- Caps the shoulder joint of a robot figure and carries a ring of light. 800 a year, two per machine.
- Datum: the arm's outer face on the shoulder's axis; z points outward.
- Arm: an M6 thread on the axis. Its end has a 56 mm radius; the limb, 88 mm wide and 50 thick, leaves downward.
- Body: a coaxial opening, 163 mm across, clear back to z = -108. Its rim falls away to about z = -95, and no gap may show.
- Light ring: 104 mm across, on a flat at z = 25. Its centring lip is 73.7 mm across at the end and 6 deep. The lamps beneath span 78 to 96 mm and need a cable.
- The fixing screw stays reachable through the light ring's 70 mm bore.
- Indoors; pushed and pulled with up to 110 N.

Eight hundred a year repay a simple two-plate tool, and ABS gives a coloured, tough skin without paint. The wall is 3 mm throughout.

The skirt runs 100 mm back, past the lowest part of the body's rim. With 1° of draft it grows from 78 to 79.75 mm radius, which leaves 1.75 mm in the opening.

One notch lets the limb out. It is 90 mm wide at the arm's face and about 100 at the open end. Those 3° flanks let the two mould halves shut against each other, so no slide is needed.

In front, a cone rises to the flat at z = 25. A well of 37.2 mm radius drops from there to a floor that rests on the arm. One M6 screw in it holds the cap, and the well's rounded mouth leads in the light ring's lip. A 5 mm hole beneath the lamps passes their cable.

The part in FreeCAD (millimetres):

```python
"""Shoulder drum."""

import math
import FreeCAD as App
import Part
from FreeCAD import Vector

ARM_W = 88
ARM_END_R = 56
SHOULDER_DRUM_R = 78
SHOULDER_DRUM_L = 100
DRUM_NOSE_R, DRUM_NOSE = 57, 25
DRUM_WALL, DRUM_WELL_R, DRAFT = 3, 37.2, 1
ROOT_R, SHUT_OFF = 1.5, 3  # mouldings: the radius where two walls meet, and the lean of edges along which the mould shuts
DRUM_MOUTH_R = 3  # under the light ring, whose lip it leads into the well
LED_RING = (96, 78, 2)


def tan(a):
    return math.tan(math.radians(a))


SHOULDER_NOTCHES = [0]
DRUM_WIRE = Vector(-sum(LED_RING[:2]) / 4, 0, DRUM_NOSE)


def polygon(points, radii):
    """A face with these corners; radii rounds the corners with those numbers."""
    edges, ends = [], []
    for k, p in enumerate(points):
        if k not in radii:
            ends.append((p, p))
            continue
        radius = radii[k]
        u = (points[k - 1] - p).normalize()
        v = (points[(k + 1) % len(points)] - p).normalize()
        half = u.getAngle(v) / 2
        start = p + u * (radius / math.tan(half))
        end = p + v * (radius / math.tan(half))
        middle = p + (u + v).normalize() * (radius / math.sin(half) - radius)
        edges.append(Part.Arc(start, middle, end).toShape())
        ends.append((start, end))
    for k in range(len(points)):
        edges.append(Part.LineSegment(ends[k - 1][1], ends[k][0]).toShape())
    return Part.Face(Part.Wire(Part.sortEdges(edges)[0]))


def turned(points, radii):
    """A half section (r, z) revolved about z; radii rounds the corners with those numbers."""
    section = polygon([Vector(r, 0, z) for r, z in points], radii)
    return section.revolve(Vector(0, 0, 0), Vector(0, 0, 1), 360)


def drum_body(radius, length, inset=0):
    """From the open end to the nose, with the well that reaches down to the arm."""
    lean, nose = tan(DRAFT), DRUM_NOSE - inset
    shift = inset * tan(math.degrees(math.atan2(radius - DRUM_NOSE_R, DRUM_NOSE)) / 2)
    cut = inset * tan(math.degrees(math.atan2(DRUM_NOSE, radius - DRUM_NOSE_R)) / 2)
    well, floor = DRUM_WELL_R + inset, DRUM_WALL - inset
    points = [(0, -length), (radius - inset + length * lean, -length), (radius - inset, -shift), (DRUM_NOSE_R - cut, nose), (well, nose), (well - DRUM_NOSE * lean, floor), (0, floor)]
    return turned(points, {2: 6 - inset, 3: 5 - inset, 4: ROOT_R if inset else DRUM_MOUTH_R, 5: ROOT_R + inset})


def drum_notch(length, angle, reach):
    """The way of a limb out of the drum; it widens toward the open end."""
    half, deep = ARM_W / 2 + 1, length + 5
    wide = half + deep * tan(SHUT_OFF)
    points = [Vector(0, wide, -deep), Vector(0, half, 0.5), Vector(0, -half, 0.5), Vector(0, -wide, -deep)]
    outline = polygon(points, {k: 2 for k in range(4)})
    return outline.extrude(Vector(reach, 0, 0)).rotated(Vector(0, 0, 0), Vector(0, 0, 1), angle)


radius = SHOULDER_DRUM_R
length = SHOULDER_DRUM_L
notches = SHOULDER_NOTCHES

cap = drum_body(radius, length).cut(drum_body(radius, length, DRUM_WALL))
arm_end = Part.makeCylinder(ARM_END_R, 3 * length, Vector(0, 0, -1.5 * length))
for angle in notches:
    cap = cap.cut(drum_notch(length, angle, radius + 5).cut(arm_end))
cap = cap.cut(Part.makeCylinder(6.6 / 2, DRUM_WALL + 2, Vector(0, 0, -1)))
cap = cap.cut(Part.makeCylinder(5 / 2, DRUM_WALL + 2, DRUM_WIRE - Vector(0, 0, DRUM_WALL + 1)))

result = cap.removeSplitter()
Part.show(result)
```
